Needed: the hub of a 150 mm drive wheel on an indoor tugger, 240 a year.

Datum: the tyre's inner side face on the axle's line; z outwards.

- Tyre: 50 mm wide, bonded on a steel band with a 105 mm bore. It is pressed on from outside and must be replaceable.
- Axle: 25 mm, ending at z 36, with an 8 × 7 × 20 key sunk 4 mm deep.
- A spacer ring, 32 mm in diameter, supports the hub at z 13.
- One M8 screw with a 36 × 4 mm washer holds the hub on the axle, so the washer must bear on the hub and not on the axle.
- A fixed bearing housing, 66 mm in diameter, reaches to z 9.5.
- A push-in cap with a 42 mm spigot, 5 mm long, covers the screw.
- Load: up to 650 N on the tyre, 34 N m peak torque.
- Nothing may stand out past the tyre's outer side, at z 50.

The bearing housing reaches into the wheel, so the hub is hollow at the back: a 95 mm dish down to z 13, which clears the housing by 3.5 mm endways. This keeps the bearings close to the tyre.

I turn it from 6061. The tyre's seat, the bore and the cap's seat are cut in one chucking, so they run true to each other. The seat is 105.18 mm, a 0.18 mm press fit, and a 109 mm shoulder at the back stops the band.

The washer's seat is at z 37, 1 mm past the axle's end, so the screw clamps the hub. It lies in a 42 mm recess, 6 mm deep, that also takes the cap.

The keyway is broached. At 34 N m the key pushes with 2.7 kN on about 36 mm², or 75 MPa, which the aluminium bears. Five 17 mm holes take out 0.09 kg.

The model, in OpenSCAD:

```openscad
// Wheel hub. The tyre's band is pressed on from the front, up to the shoulder.

$fn = 192;

WHEEL_W = 50;
WHEEL_FACE = 213;
HUB_BACK = 176;
HUB_FRONT = 206;
HUB_SEAT = 200;
// press-on tyre 150 x 50 - 105, and the hub's shoulder behind it
BAND_BORE = 105;
BAND_FIT = 0.18;
BAND_STOP = [109, 3];
DISH_D = 95;
HUB_HOLES = 5;
HUB_HOLE_D = 17;
HUB_PCD = 72;
CAP_SEAT = 42;
BEARING = [25, 52, 15];  // 6205
HUB_KEY = [8, 7, 20, 4, 187];
LEAD_IN = 0.5;
CHAMFER = 1;

WHEEL_BACK = WHEEL_FACE - WHEEL_W;
HUB_BORE = BEARING[0];
HUB_KEYWAY = BEARING[0] / 2 + 3.3;

back = HUB_BACK - WHEEL_BACK;
seat = HUB_SEAT - WHEEL_BACK;
front = HUB_FRONT - WHEEL_BACK;
rim = (BAND_BORE + BAND_FIT) / 2;
dish = DISH_D / 2;
bore = HUB_BORE / 2;
cap = CAP_SEAT / 2;
lip = BAND_STOP[0] / 2;
behind = -BAND_STOP[1];

// Half a section in (radius, z), to be revolved about z.
module section() {
    polygon([
        [dish + CHAMFER, behind],
        [lip, behind],
        [lip, 0],
        [rim, 0],
        [rim, front - CHAMFER],
        [rim - CHAMFER, front],
        [cap + LEAD_IN, front],
        [cap, front - LEAD_IN],
        [cap, seat],
        [bore, seat],
        [bore, back + LEAD_IN],
        [bore + LEAD_IN, back],
        [dish, back],
        [dish, behind + CHAMFER]
    ]);
}

module hub() {
    difference() {
        rotate_extrude() section();

        for (k = [0 : HUB_HOLES - 1])
            rotate([0, 0, 90 - 360 * k / HUB_HOLES])
                translate([HUB_PCD / 2, 0, 0])
                    cylinder(d = HUB_HOLE_D, h = WHEEL_W);

        translate([0, -HUB_KEY[0] / 2, 0])
            cube([HUB_KEYWAY, HUB_KEY[0], WHEEL_W]);
    }
}

hub();
```
